The rotor of a boat's jet motor needs a shaft, which drives a pump through a jaw coupling. 600 are needed a year.

Distances from the coupling end, in mm:
1. coupling hub, bore 12: 0 to 18, with a key 4 × 4 × 12 centred at 9
2. first bearing, 12 × 28 × 8: 29 to 37
3. magnet rotor, bore 16, bonded on: 56 to 136
4. second bearing, the same size: 159 to 167, with a spring washer beyond it that must touch only the outer ring

The bearings' inner rings are 17.1 mm across outside; nothing turning may rub the parts beyond that. The spring pushes the second bearing toward the coupling, and the shaft must pass that push on to the first. Torque peaks at 6.2 N m, and speed at 15,000 rpm. The air is damp and salty.

At 15,000 rpm the rotor must sit true to its bearings, so the shaft is turned from both ends and the two 12 mm seats are ground. It is balanced with the rotor on it. Stainless 316 suits the salty air.

A shoulder of 16 mm meets each bearing, just under the inner ring's 17.1 mm. A collar of 19 mm, 6 mm long, gives the rotor a stop. It would rub if it met a bearing, so 13 mm of the 16 mm diameter keeps it away. The rotor slides on from the other end over 15.96 mm, which leaves 0.04 mm for the bond.

The shaft ends at 166.5 mm, half a millimetre inside the second bearing, clear of the spring.

A grinding wheel cannot cut a sharp corner where a bearing seat meets its shoulder. It leaves a radius, and above 0.3 mm that can hold the bearing off its shoulder. So each seat has a groove against the shoulder, 1 mm wide and 0.2 mm deep, where the wheel runs out.

The keyway is 2.5 mm deep. On the 9.5 mm that remains, peak torque gives 16 × 6,200 / (π × 9.5³) = 37 MPa. The groove at the first bearing leaves 11.6 mm, on which the same sum gives 20 MPa.

CAD program (FreeCAD, mm):

```python
"""Motor shaft, along z. Its coupling end lies at z = 67; take 67 off z for the distance from that end."""

import FreeCAD as App
import Part
from FreeCAD import Vector

SHAFT_D = 12
BEARING_W = 8
HUB_AT = 36
HUB_L = 18
SPIDER_L = 13
MOTOR_FACE = 91
SHIELD_T = 12
HOUSING_L = 124
HOUSING_FROM = MOTOR_FACE + SHIELD_T
HOUSING_TO = HOUSING_FROM + HOUSING_L
STACK_FROM = HOUSING_FROM + 20
ROTOR_BORE = 16
MOTOR_BEARINGS_AT = (HOUSING_FROM - 7, HOUSING_TO - 1)
MOTOR_SHAFT = [(SHAFT_D, HUB_AT + HUB_L + SPIDER_L, MOTOR_BEARINGS_AT[0] + BEARING_W), (16, MOTOR_BEARINGS_AT[0] + BEARING_W, STACK_FROM - 6), (19, STACK_FROM - 6, STACK_FROM),
               (ROTOR_BORE - 0.04, STACK_FROM, MOTOR_BEARINGS_AT[1]), (SHAFT_D, MOTOR_BEARINGS_AT[1], MOTOR_BEARINGS_AT[1] + BEARING_W - 0.5)]
# At the bearings' shoulders, where the grinding wheel runs out
MOTOR_SHAFT_GROOVES = [(SHAFT_D - 0.4, MOTOR_BEARINGS_AT[0] + BEARING_W - 1, MOTOR_BEARINGS_AT[0] + BEARING_W), (SHAFT_D - 0.4, MOTOR_BEARINGS_AT[1], MOTOR_BEARINGS_AT[1] + 1)]
HUB_KEYS_AT = (HUB_AT + HUB_L / 2, HUB_AT + 1.5 * HUB_L + SPIDER_L)
LARGE_KEY = (12, 4, 2.5)


def outline_of(steps, edge=0.5):
    """Steps (diameter, from, to) as (radius, z) points along rising z, with a lead-in on each outer corner."""
    points = []
    for k, (d, start, end) in enumerate(steps):
        drops = [(d - steps[j][0]) / 2 if 0 <= j < len(steps) else 9 for j in (k - 1, k + 1)]
        first, last = [edge if drop > edge + 0.5 else 0 for drop in drops]
        if first:
            points.append((d / 2 - first, start))
        points += [(d / 2, start + first), (d / 2, end - last)]
        if last:
            points.append((d / 2 - last, end))
    return points


def revolved(points):
    corners = [Vector(r, 0, z) for r, z in points]
    face = Part.Face(Part.makePolygon(corners + corners[:1]))
    return face.revolve(Vector(0, 0, 0), Vector(0, 0, 1), 360)


def sleeve(outer, inner, start, end):
    return revolved([(inner / 2, start), (outer / 2, start), (outer / 2, end), (inner / 2, end)])


def turned(outside, grooves=()):
    line = outline_of(outside)
    part = revolved([(0, line[0][1]), *line, (0, line[-1][1])])
    for d, start, end in grooves:
        part = part.cut(sleeve(200, d, start, end))
    return part.removeSplitter()


def keyway(key, shaft_d, z):
    length, width, depth = key
    x = shaft_d / 2 - depth
    r = width / 2
    low, high = z - length / 2 + r, z + length / 2 - r
    slot = Part.Wire([
        Part.LineSegment(Vector(x, r, low), Vector(x, r, high)).toShape(),
        Part.Arc(Vector(x, r, high), Vector(x, 0, high + r), Vector(x, -r, high)).toShape(),
        Part.LineSegment(Vector(x, -r, high), Vector(x, -r, low)).toShape(),
        Part.Arc(Vector(x, -r, low), Vector(x, 0, low - r), Vector(x, r, low)).toShape(),
    ])
    return Part.Face(slot).extrude(Vector(width, 0, 0))


shaft = turned(MOTOR_SHAFT, MOTOR_SHAFT_GROOVES)
shaft = shaft.cut(keyway(LARGE_KEY, SHAFT_D, HUB_KEYS_AT[1]))

result = shaft.removeSplitter()
Part.show(result)
```
